Leads for a travelling robot lie in a floor track, first loose and then in a drag chain. Design what they and the chain lie in. Lengths are from the centre of the track's first cross member.

- Cross members: tops level, 100 mm wide with 10 mm corner radii, centred at 0, 725, 1,450, 2,175 and 2,900 mm.
- An inlet plate closes the start, at 30 mm; the tray must reach the last member.
- Lead clamp: 98 mm wide, 50 high, at 185 mm, with an M6 thread in each side at mid-height.
- Drag chain: 82 mm wide over its pins, 50 high. Its fixed end sits between two 7.5 mm thick feet, each with M6 threads at 2,007 and 2,047 mm, 25 mm above the chain's underside.
- A fixed stop begins 62 mm to one side of the chain's centreline.
- Load: about 50 N of chain and leads, moving at 600 mm/s.
- 60 a year.

Clamp and chain feet both want side walls to screw to, and the chain wants a smooth floor. A channel gives all three in one piece: 3 mm S235 sheet, laser-cut with its holes and folded twice.

The inside is 98 mm wide. The clamp fills it, and the two feet leave 83 mm for the 82 mm chain. Outside it is 104 mm, so it passes the stop with 10 mm to spare.

The walls are 40 mm high. That reaches 12 mm above the centres of the screw holes, which sit 28 mm up from the underside, or 25 above the floor. The walls also stiffen the channel across the 625 mm gaps between cross members.

It is 2,850 mm long, from 30 to 2,880 mm, so both ends rest on a member and can be welded there. Six 6.6 mm holes take the M6 screws from outside.

CAD program (OpenSCAD, mm):

```openscad
// Chain tray.
//
// It is drawn from its inlet end at x = 0, which is 30 mm in the brief, with its underside on z = 0.
// TRAY_X, CLAMP_X and TRAVEL_CHAIN_X count from a point 2,255 mm past the centre of the first cross member.

$fn = 96;
eps = 0.01;

SIDES = [-1, 1];
CLEARANCE = 6.6;  // M6

TRAY_X = [-2225, 625];
TRAY_W = 104;
TRAY_H = 40;
TRAY_T = 3;
LINK_H = 50;
TRAVEL_CHAIN_X = -228;
CHAIN_FOOT_PITCH = 40;
CHAIN_FOOT_Z = TRAY_T + LINK_H / 2;
CLAMP_X = -2070;
CHAIN_FOOT_SCREWS = [for (i = SIDES) TRAVEL_CHAIN_X + i * CHAIN_FOOT_PITCH / 2];
CLAMP_SCREWS = [CLAMP_X];

// An upright section with its two lower corners rounded.
module trough(width, height, radius) {
    hull() {
        for (s = SIDES)
            translate([s * (width / 2 - radius), radius])
                circle(radius);
        translate([-width / 2, radius])
            square([width, height - radius]);
    }
}

// The section of a folded sheet, from its outside size and its inside radius.
module folded(width, height, thickness, radius) {
    difference() {
        trough(width, height, radius + thickness);
        translate([0, thickness])
            trough(width - 2 * thickness, height, radius);
    }
}

difference() {
    rotate([90, 0, 90])
        linear_extrude(TRAY_X[1] - TRAY_X[0])
            folded(TRAY_W, TRAY_H, TRAY_T, TRAY_T);

    // Each drilling passes through both side walls.
    for (x = concat(CHAIN_FOOT_SCREWS, CLAMP_SCREWS))
        translate([x - TRAY_X[0], 0, CHAIN_FOOT_Z])
            rotate([90, 0, 0])
                cylinder(d = CLEARANCE, h = TRAY_W + 2 * eps, center = true);
}
```
